Cooling water enters the upper coil of a diffusion pump through this first length, which lies against a steel shell 820 mm outside and draws heat from it. Its start fits a brass port with a 12.9 mm socket; the port's axis stands 58.5 mm back along the tangent from where the winding begins. It winds anticlockwise seen from above and falls at 69 mm a turn. After 268° it butts against the next length, 51 mm lower, over an inner ferrule 10 mm outside and 14 mm long. Water runs at 4 bar and about 12 L/min. Tube comes in 6 m lengths, and 60 pieces are needed a year.

Soft copper carries heat well, brazes to steel and can be wound to fit the shell.

The socket sets a 12.7 mm tube, with 0.1 mm a side for braze. A 1.2 mm wall leaves a 10.3 mm bore, which the 10 mm ferrule enters. Pressure is no concern: 0.4 × 6.35 / 1.2 = 2.1 MPa.

The tube's centre runs at 416.45 mm radius, 0.1 mm off the shell for the braze. A straight tail of 52.5 mm leads into the port and stops 6 mm short of its axis, so the end doesn't block the water.

The winding levels out over its first and last degree. The tail is then square to the shell's axis, and the far end meets the next length without a kink. Developed length is 1,948 + 52.5 = 2,000 mm, well inside one 6 m tube.

The model, in OpenSCAD:

```openscad
// Upper coil inlet.

$fn = 96;

BORE = 800;
WALL = 10;
R_OUT = BORE / 2 + WALL;
BRAZE_GAP = 0.1;
TUBE_D = 12.7;
TUBE_WALL = 1.2;
COIL_R = R_OUT + BRAZE_GAP + TUBE_D / 2;
WIDE_PITCH = 69;
COIL_RUN = [268, WIDE_PITCH];  // angle, pitch
BODY_TAIL = 52.5;
STEP = 1;  // degrees of bend per facet along the tube

// A frame is [position, tangent, normal].
// The frames along an arc that leaves frame f on its tangent and ends at spot.
function tangent_arc(f, spot) =
    let (
        p = f[0], t = f[1], u = f[2],
        chord = spot - p,
        side = chord - (chord * t) * t,
        n = side / norm(side),
        b = cross(t, n),
        r = (chord * chord) / (2 * (chord * n)),
        bend = 2 * atan2(chord * n, chord * t),
        steps = ceil(bend / STEP)
    )
    [for (i = [1:steps])
        let (a = bend * i / steps)
        [
            p + r * (sin(a) * t + (1 - cos(a)) * n),
            cos(a) * t + sin(a) * n,
            (u * n) * (cos(a) * n - sin(a) * t) + (u * b) * b
        ]];

function through(frames, spots, i = 0) =
    i == len(spots)
        ? frames
        : through(concat(frames, tangent_arc(frames[len(frames) - 1], spots[i])), spots, i + 1);

// A left-hand helix that falls from (COIL_R, 0, 0); the run levels out over its first and last degree.
function coil_path(run) =
    let (
        angle = run[0],
        arcs = floor(angle / 40),
        fall = run[1] * angle / 360,
        azimuths = concat([for (k = [0:arcs]) 1 + (angle - 2) * k / arcs], [angle]),
        spots = [for (az = azimuths)
            [COIL_R * cos(az), COIL_R * sin(az), -fall * min(1, (az - 0.5) / (angle - 1))]],
        tail = [for (y = [-BODY_TAIL, 0]) [[COIL_R, y, 0], [0, 1, 0], [1, 0, 0]]]
    )
    through(tail, spots);

function ring(f, r) =
    [for (k = [0:$fn - 1])
        let (a = 360 * k / $fn)
        f[0] + r * (cos(a) * f[2] + sin(a) * cross(f[1], f[2]))];

// The skin runs out along the outside of the tube and back along its bore.
module tube(path, d, wall) {
    last = len(path) - 1;
    rings = concat(
        [for (i = [0:last]) ring(path[i], d / 2)],
        [for (i = [0:last]) ring(path[last - i], d / 2 - wall)]
    );
    count = len(rings);
    polyhedron(
        points = [for (loop = rings) for (p = loop) p],
        faces = [
            for (i = [0:count - 1]) for (k = [0:$fn - 1])
                let (
                    i2 = (i + 1) % count,
                    k2 = (k + 1) % $fn,
                    a = i * $fn + k,
                    b = i * $fn + k2,
                    c = i2 * $fn + k2,
                    e = i2 * $fn + k
                )
                for (face = [[a, e, c], [a, c, b]]) face
        ],
        convexity = 6
    );
}

tube(coil_path(COIL_RUN), TUBE_D, TUBE_WALL);
```
